A robot's welding torch has a cylindrical seat, 40 mm in diameter and 45 mm long, with a 4 mm hole, 5 mm deep, at its middle to set its rotation. Half of the seat is gripped by a loose jaw with four M5 screws, 50 mm apart across the torch and 24 mm along it, their heads 18 mm beyond the torch's axis. The other half is this piece. It is fixed to a flat bracket leg, 44 mm wide and 14 mm thick, whose face lies 32 mm from the torch's axis. A torch that is changed must return to the same place. The wire tip, 307 mm below the seat's middle, may be pushed with 100 N. Yearly quantity 300.

I want the torch's place to come from fixed surfaces, with the loose jaw only pressing. So this half has the accurate 40 mm bore and all the pins.

It is one profile, 60 mm wide and 44 mm long, milled from a 6061 block. Its split face stops 1 mm short of the torch's centre, so the jaws never meet and the screws always grip. The push at the tip gives 100 × 0.307 = 31 N m. Over 24 mm between the screw pairs that is 1.3 kN, or 640 N for each M5, which is light work.

Behind the bore 12 mm of metal remain. Two M6 threads there, 22 mm apart, take the bracket's screws. Two 5 mm dowels, set diagonally 30 by 28 mm apart, fix the place on the leg. A 4 mm pin in a hole through the middle stands 4 mm into the torch's own hole, so the bent neck always points the same way.

The model, in build123d:

```python
"""Torch saddle."""

import math
from collections import namedtuple
from functools import cache
from build123d import *

X, Y, Z = Vector(1, 0, 0), Vector(0, 1, 0), Vector(0, 0, 1)
CUT = Mode.SUBTRACT
Thread = namedtuple("Thread", "pitch drill clear head key")
THREAD = {3: Thread(0.5, 2.5, 3.4, 5.5, 2.5), 4: Thread(0.7, 3.3, 4.5, 7, 3), 5: Thread(0.8, 4.2, 5.5, 8.5, 4), 6: Thread(1, 5, 6.6, 10, 5),
          8: Thread(1.25, 6.8, 9, 13, 6), 10: Thread(1.5, 8.5, 11, 16, 8), 12: Thread(1.75, 10.2, 13.5, 18, 10)}
BRACKET_THICK = 14
SADDLE_PIN = (5, 16)
SADDLE_PIN_AT = (15, 14)
INDEX_PIN = (4, 12)
TORCH_SEAT, SADDLE, CLAMP_HALF, CLAMP_LONG, CLAMP_GAP, CLAMP_EAR = 40, 32, 30, 44, 2, 18


def frame(at, z, x=None):
    return Location(Plane(at, x_dir=x, z_dir=z))


def ring(centre, axis, pitch, count, start=0, first=None):
    """Points on a pitch circle; angles count from y about x, and from x about the other axes."""
    first = first or (Y if abs(axis.X) > 0.9 else X)
    return [Vector(centre) + first.rotate(Axis((0, 0, 0), axis), start + 360 * k / count) * (pitch / 2) for k in range(count)]


def outline(points, plane=Plane.XY):
    """A flat face through corners (u, v) or (u, v, radius)."""
    if sum(a[0] * b[1] - b[0] * a[1] for a, b in zip(points, points[1:] + points[:1])) < 0:
        points = points[::-1]
    corners, edges = [], []
    for before, here, after in zip(points[-1:] + points[:-1], points, points[1:] + points[:1]):
        p, radius = Vector(here[:2]), here[2] if len(here) > 2 else 0
        a, b = (Vector(before[:2]) - p).normalized(), (Vector(after[:2]) - p).normalized()
        half = math.radians(a.get_angle(b)) / 2
        corners.append((p + a * (radius / math.tan(half)), p + (a + b).normalized() * (radius / math.sin(half) - radius) if radius else None, p + b * (radius / math.tan(half))))
    for (start, middle, end), following in zip(corners, corners[1:] + corners[:1]):
        if middle is not None:
            edges.append(Edge.make_three_point_arc(start, middle, end))
        if (following[0] - end).length > 1e-6:
            edges.append(Edge.make_line(end, following[0]))
    return plane * Face(Wire(edges))


def oblong(u, v, radius=0):
    return [(u[0], v[0], radius), (u[1], v[0], radius), (u[1], v[1], radius), (u[0], v[1], radius)]


def both(half):
    return -half, half


def slab(points, axis, span, mode=Mode.ADD):
    """An outline in (y, z), (x, z) or (x, y), extruded along the third axis over span."""
    plane = Plane.YZ.offset(span[0]) if axis == X else Plane.XZ.offset(-span[0]) if axis == Y else Plane.XY.offset(span[0])
    return extrude(outline(points, plane), amount=span[1] - span[0], dir=axis, mode=mode)


def turned(profile, at=(0, 0, 0), axis=Z, mode=Mode.ADD):
    """A profile of (radius, height) corners, revolved."""
    across = X if abs(axis.X) < 0.9 else Z
    across = (across - axis * across.dot(axis)).normalized()
    return revolve(outline(profile, Plane(at, x_dir=across, z_dir=across.cross(axis))), Axis(at, axis), mode=mode)


def rod(d, span, at=(0, 0, 0), axis=Z, mode=Mode.ADD):
    return turned(oblong((0, d / 2), span), at, axis, mode)


def holes(d, span, points, out):
    with Locations(*[frame(Vector(p) + out * span[0], out) for p in points]):
        Cylinder(d / 2, span[1] - span[0], align=(Align.CENTER, Align.CENTER, Align.MIN), mode=CUT)


class Screws:
    """A set of equal screws. points: where the heads bear; out: the way that the heads look; grip: what they clamp;
    through: the thickness of the tapped piece, where the thread runs right through it; sunk: the depth of the heads' counterbores."""

    def __init__(self, name, m, length, points, out, grip, through=0, sunk=0, norm="ISO4762"):
        self.name, self.m, self.length, self.out, self.grip, self.through, self.sunk, self.norm = name, m, length, out, grip, through, sunk, norm
        self.points, self.thread, self.title = [Vector(p) for p in points], THREAD[m], name.split(",")[0] + "s" * (len(points) > 1)
        self.mouths = [p - out * grip for p in self.points]
        self.tap_depth = through or round(length - grip + 2 * self.thread.pitch, 1)
        self.drill_depth = through or round(self.tap_depth + 2 * self.thread.pitch + 0.5, 1)
        self.counterbore, self.countersink = self.thread.head + 1, round(2.24 * m + 0.1, 1)

    def clear(self):
        holes(self.thread.clear, (-self.grip, 0), self.points, self.out)
        if self.norm == "ISO10642":
            with Locations(*[frame(p + self.out * self.sunk, -self.out) for p in self.points]):
                Cone(self.countersink / 2 + self.sunk, 0, self.countersink / 2 + self.sunk, align=(Align.CENTER, Align.CENTER, Align.MIN), mode=CUT)
        elif self.sunk:
            holes(self.counterbore, (0, self.sunk), self.points, self.out)

    def tapped(self, above=0):
        holes(self.m, (-self.tap_depth, above), self.mouths, self.out)
        if not self.through:
            holes(self.thread.drill, (-self.drill_depth, 0), self.mouths, self.out)

    def threads(self):
        return [tapped_hole(self.m, p, p - self.out * self.tap_depth) for p in self.mouths]

    def copies(self, place):
        screw = make_screw(self.norm, self.m, self.length)
        return [place * frame(p, self.out) * screw for p in self.points]

    def names(self):
        return [f"{self.name}-{k + 1}" for k in range(len(self.points))]


def tapped_hole(m, start, end, pitch=None, male=False):
    return {"male": male, "d": m, "pitch": pitch or THREAD[m].pitch, "from": list(Vector(start)), "to": list(Vector(end))}


SADDLE_SCREWS = Screws("Saddle screw, thread lock", 6, 25, [(0, SADDLE + BRACKET_THICK, z) for z in both(11)], Y, BRACKET_THICK, SADDLE - TORCH_SEAT / 2 + 1)  # in the torch's frame
SADDLE_PINS = [Vector(side * SADDLE_PIN_AT[0], SADDLE, side * SADDLE_PIN_AT[1]) for side in both(1)]
CLAMP_SCREWS = Screws("Torch clamp screw, thread lock", 5, 30, [(x, -CLAMP_EAR, z) for x in both(25) for z in both(12)], -Y, CLAMP_EAR + CLAMP_GAP / 2)


def clamp_half(back, shoulder, way):
    """One jaw in the torch's frame, in (x, y): its split face toward the other, its back at `back`."""
    with BuildSketch() as jaw:
        add(outline([(-CLAMP_HALF, way * CLAMP_GAP / 2), (CLAMP_HALF, way * CLAMP_GAP / 2), *[(x, way * y, r) for x, y, r in shoulder], (shoulder[-1][0] - 6, way * back, 6), (6 - shoulder[-1][0], way * back, 6), *[(-x, way * y, r) for x, y, r in shoulder[::-1]]]))
        Circle(TORCH_SEAT / 2, mode=CUT)
    return jaw.face()


SADDLE_SHAPE = (SADDLE, [(CLAMP_HALF, SADDLE - 8, 4), (CLAMP_HALF - 3, SADDLE - 5, 0)], 1)


def hexagon(across_flats, span, mode=Mode.ADD):
    return slab([(p.X, p.Y) for p in ring((0, 0, 0), Z, across_flats / math.cos(math.radians(30)), 6)], Z, span, mode)


HEXAGON_HEADS = {3: (5.5, 2)}


@cache
def make_screw(norm, m, length):
    t, tip = THREAD[m], [(0, -length), (0.4 * m, -length), (m / 2, 0.1 * m - length)]
    if norm == "ISO4017":
        flats, high = HEXAGON_HEADS[m]
        with BuildPart() as screw:
            turned([*tip, (m / 2, 0), (0, 0)])
            hexagon(flats, (0, high))
        return screw.part
    head, top, key = {"ISO4762": ([(m / 2, 0), (t.head / 2, 0), (t.head / 2, 0.9 * m), (t.head / 2 - 0.1 * m, m)], m, t.key),
                      "ISO10642": ([(m / 2, -0.62 * m), (1.12 * m, 0)], 0, 0.62 * m),
                      "ISO7380": ([(m / 2, 0), (0.95 * m, 0), (0.95 * m, 0.2 * m, 0.15 * m), (0.4 * m, 0.55 * m)], 0.55 * m, 0.62 * m),
                      "ISO4026": ([(m / 2, 0)], 0, m / 2)}[norm]
    with BuildPart() as screw:
        turned([*tip, *head, (0, top)])
        hexagon(key, (top - (0.55 if norm == "ISO4762" else 0.4) * m, top), CUT)
    return screw.part


with BuildPart() as saddle:
    extrude(Plane.XY.offset(-CLAMP_LONG / 2) * clamp_half(*SADDLE_SHAPE), amount=CLAMP_LONG, dir=Z)
    holes(SADDLE_PIN[0], (-SADDLE_PIN[1] / 2, 0), SADDLE_PINS, Y)
    rod(INDEX_PIN[0], (0, SADDLE), axis=Y, mode=CUT)
    SADDLE_SCREWS.tapped()
    CLAMP_SCREWS.tapped()

result = saddle.part
```
